- Presses a small camera forward into its pocket and takes up the tolerances behind it, in a camera drone made 50,000 times a year.
- Datum: centre of the camera's back face; mm.
- Camera: back face 8 x 8, flat. A ribbon leaves along its lower edge and must stay free.
- Wall behind: parallel to the camera, 1.1 away, give or take about 0.1. It is at least 8.5 wide and begins 1.3 below the datum; lower down there is nothing to push against.
- Push wanted: about 2 N, without rattle under motor vibration.
- The pad must stay on the camera while this is brought up to the wall from the front.

A gap of 1.1 that varies by a tenth calls for something soft, so I use self-adhesive EVA foam, cut from sheet with a rule die. 

The sheet is 1.5 thick and is squeezed to 1.1, by 27%. If the gap grows to 1.2 it is still squeezed by 20%, so the camera stays pressed.

The pad is as wide as the camera, 8, but only 5 high. Set flush with the camera's upper edge, it ends 1.0 below the centre, just above the wall's lower edge, and leaves the ribbon free. With a grade that gives about 50 kPa at this squeeze, 39 mm² pushes with 2 N; the grade is still to be tested. The corners are rounded by 1 mm.

CAD program (CadQuery, mm):

```python
"""Camera pad. The origin is the centre of the face that sticks to the camera, 1.5 above the brief's datum; +Z points to the wall."""

import cadquery as cq

CAMERA_W = 8
CAMERA_PAD_H = 5
CAMERA_PAD_T = 1.5
FOAM_R = 1
width = CAMERA_W
length = CAMERA_PAD_H
thickness = CAMERA_PAD_T

pad = (
    cq.Workplane("XY")
    .rect(width, length)
    .extrude(thickness)
    .edges("|Z")
    .fillet(FOAM_R)
)

result = pad
```
